This is the axle of the small front roller of a robot vacuum and mop. The roller is nylon, 13.4 mm long with a 3.16 mm bore, and turns freely on your part.

Two acetal cheeks carry it. Each is 1.9 mm thick, with a 2.95 mm hole. Their outer faces are 17.7 mm apart, and there are at least 3 mm free outside each. The axle goes in from one side only and must neither creep out nor turn in the cheeks.

In use the roller carries a few newtons. When the robot comes down off a door sill, count on its whole weight, rounded up to 40 N. It runs over wet floors and through hair. 60,000 a year.

At 60,000 a year a headed pin beats a turned one: the blank is cut from wire, so hardly any steel is lost. C10C takes the head easily, and zinc plating protects it on wet floors.

The shank is 3 mm thick. It runs with 0.16 mm of play in the roller and sits 0.05 mm tight in both cheeks. A short knurl under the head, inside the first cheek, stops it from turning and creeping.

The head, 4.6 × 1 mm, ends the push. The 18 mm shank passes both cheeks and stands out by about 0.3 mm. Its tip has a 0.4 mm chamfer to find the second hole.

With all 40 N at mid-span, between supports 15.8 mm apart, bending is 158 N mm / 2.65 mm³ = 60 MPa, far below the steel's yield.

The model, in CadQuery:

```python
"""Caster pin."""

import cadquery as cq


def turned(profile):
    """The profile (radius, z) revolved about Z."""
    return cq.Workplane("XZ").polyline(profile).close().revolve(360, (0, 0, 0), (0, 1, 0))


def headed_pin(d, length, head):
    """Its head stands on z = 0, and the shank points down."""
    across_head, high = head
    return turned([(0, -length), (d / 2 - 0.4, -length), (d / 2, 0.4 - length), (d / 2, 0), (across_head / 2, 0), (across_head / 2, high - 0.3), (across_head / 2 - 0.3, high), (0, high)])


CASTER_PIN_D = 3
CASTER_PIN_L = 18
CASTER_PIN_HEAD = (4.6, 1)

pin = headed_pin(CASTER_PIN_D, CASTER_PIN_L, CASTER_PIN_HEAD)  # knurled under its head

result = pin
```
